The on-off switch of a toy quadcopter sits on a board behind its sloping nose. This piece passes a child's finger press to the switch and must never fall out. Datum: x across from the centreline, y aft, z up.

- Nose skin: a plane through y −1.1, z 6 and y 9.8, z 18.2, with 0.95 mm of wall. Just under it, the inner faces of the nose's side walls stand at x ±4.5 at y 3, ±4.7 at y 6.3 and ±5.2 at y 9.8.
- Opening, seen from above: a triangle with corners at (0, −1.45) and (±5.5, 9.2), rounded to 1.1 mm.
- Switch: its plunger, 2.5 mm across, ends at x 0, y 6.3, z 2.1 and moves 0.3 mm straight down.
- Two upright pins, 1.7 mm at their foot at z −4.5 and tapering to 1.5 mm at the top, stand at x ±4.2, y 6.3 and reach z 6.5.

The nose goes on from above after this piece is in place. Splashes are normal. Make 60,000 a year.

The finger pushes on a slope but the switch moves straight down, so guidance matters more than strength. I make it a single ABS injection moulding with cap, flange and stem.

The cap follows the triangular opening with 0.3 mm of play all round, and stands about 0.5 mm proud of the nose so that a finger finds it. Under the skin a flange reaches 0.6 mm past the opening along the upper edge and part of the sides. The nose therefore traps the button without a fastener.

The stem has a slot on each side for the upright pins, 1.8 mm wide at the mouth. Riding on both pins stops it turning in the opening. They do not keep it upright alone: they overlap the stem by only 4.4 mm, with 0.1 mm of play on each side, so the cap could lean about 0.7 mm at its upper edge. The edge of the opening, 0.3 mm away, stops it first and shares the sideways push. At a friction of 0.3 the rubbing takes about a third of the downward push, so the button still goes down. Between the slots it is cored out, leaving a central web that ends flat at z 2.1, on the switch's plunger. Cores and slots all open downward, so the mould needs no slides.

The button does not keep water out: splashes run through the 0.3 mm gap onto the switch and its board. An unsealed switch would let them in round its plunger, and a bare board would corrode. I therefore ask the board's designer for two things, both to be settled before this is made. The switch is to be a sealed type, IP67, whose plunger still ends at z 2.1 and moves 0.3 mm. Its body may be up to 6 mm wide between the pins and reach z 1.5, which leaves 0.3 mm under the pressed stem at z 1.8. The board is to get about 0.05 mm of acrylic coating after soldering, with its connectors, the switch's plunger and any sensor port masked. The stem's foot at z 2.1 suits that switch.

CAD program (build123d, mm):

```python
"""Power button."""

import functools
import math
from build123d import *

DRAFT = 1
HINGE_Z = -4.5
DECK_Z = HINGE_Z
HOOD = [(-3, DECK_Z), (-2.7, -0.5), (-1.1, 6), (9.8, 18.2)]
BUTTON = [(0, -0.8), (5, 8.9), (-5, 8.9)]
BUTTON_Y = 6.3
BUTTON_PROUD = 0.8
FLANGE_TOP, FLANGE_FOOT = -1.95, -3.5  # below the hood's face
GUIDE_X = 4.2
GUIDE_D = 1.7
GUIDE_PLAY = 0.1
BOARD_Z, BOARD_T = -2.5, 0.8
BOARD_TOP = BOARD_Z + BOARD_T
SWITCH_H = 3.8  # asked of the sealed switch, from the board to the end of its plunger


def tan(degrees):
    return math.tan(math.radians(degrees))


def rectangle(x, y, w, l):
    return [(x - w / 2, y - l / 2), (x + w / 2, y - l / 2), (x + w / 2, y + l / 2), (x - w / 2, y + l / 2)]


def inset(points, by):
    """The polygon with every side moved inward."""
    area = sum(a[0] * b[1] - a[1] * b[0] for a, b in zip(points, points[1:] + points[:1]))
    moved = []
    for before, here, after in zip(points[-1:] + points[:-1], points, points[1:] + points[:1]):
        u, v = (Vector(here) - Vector(before)).normalized(), (Vector(after) - Vector(here)).normalized()
        step = Vector(-u.Y - v.Y, u.X + v.X) * (math.copysign(1, area) * by / (1 + u.dot(v)))
        moved.append((here[0] + step.X, here[1] + step.Y))
    return moved


def outline(points, level, plane=Plane.XY, corner=0):
    wire = Wire.make_polygon([(u, v, level) for u, v in points])
    return plane * (Face(wire).fillet_2d(corner, wire.vertices()).outer_wire() if corner else wire)


def tapered(points, z0, z1, draft=DRAFT, corner=0, plane=Plane.XY):
    """A prism that has the outline at z0 and narrows toward z1 by the draft."""
    lean = abs(z1 - z0) * tan(draft)
    if not draft:
        return Solid.extrude(Face(outline(points, z0, plane, corner)), plane.z_dir * (z1 - z0))
    return Solid.make_loft([outline(points, z0, plane, corner), outline(inset(points, lean), z1, plane, corner)], ruled=True)


def across(points, half, draft=0):
    """A side outline (y, z), drawn out to both sides."""
    return tapered(points, -half, half, draft, plane=Plane.YZ)


def pair(shape):
    return [shape, shape.mirror(Plane.YZ)]


def button_plan(grow):
    return tapered(inset(BUTTON, -grow), 2, 22, 0, corner=0.8 + grow)


def hood_z(y):
    (y0, z0), (y1, z1) = HOOD[-2:]
    return z0 + (z1 - z0) * (y - y0) / (y1 - y0)


def under_hood(lift):
    """All that lies under the hood's face, raised by lift."""
    return across([(-4, hood_z(-4) + lift), (12, hood_z(12) + lift), (12, -8), (-4, -8)], 8)


def button_rim(grow, lift):
    """The button's outline on the slope of the hood."""
    return max((button_plan(grow) & under_hood(lift)).faces(), key=lambda face: face.normal_at().Z).outer_wire()


@functools.cache
def make_power_button():
    """A three-cornered cap, captive in the hood. Its stem slides on the two guide pins, and ends flat on the switch's plunger."""
    foot, gap, web = BOARD_TOP + SWITCH_H, GUIDE_D + 2 * GUIDE_PLAY - 0.1, GUIDE_X - GUIDE_D / 2 - GUIDE_PLAY + 0.05
    with BuildPart() as part:
        add(Solid.make_loft([button_rim(0, FLANGE_FOOT - 0.4), button_rim(0, 0.2), button_rim(-0.4, BUTTON_PROUD)], ruled=True))
        add(button_plan(0.9) & under_hood(FLANGE_TOP) & block(2 * GUIDE_X + 0.3, 10, 0, 22, y=BUTTON_Y + 1))  # flange that keeps it in
        add(under_hood(FLANGE_FOOT), mode=Mode.SUBTRACT)
        add(tapered(rectangle(0, BUTTON_Y, 2 * GUIDE_X + 0.1, gap + 1.8), foot, 18, -0.5) & under_hood(FLANGE_TOP - 0.1))
        ways = [rectangle(web + 1, BUTTON_Y, 2, gap), rectangle(web / 2 - 0.2, BUTTON_Y, web - 1.4, gap)]
        add([half for way in ways for half in pair(tapered(way, foot, 18, 0.5) & under_hood(FLANGE_FOOT))], mode=Mode.SUBTRACT)
    return part.part


def block(w, l, z0, z1, x=0.0, y=0.0):
    return tapered(rectangle(x, y, w, l), z0, z1, 0)


result = make_power_button()
```
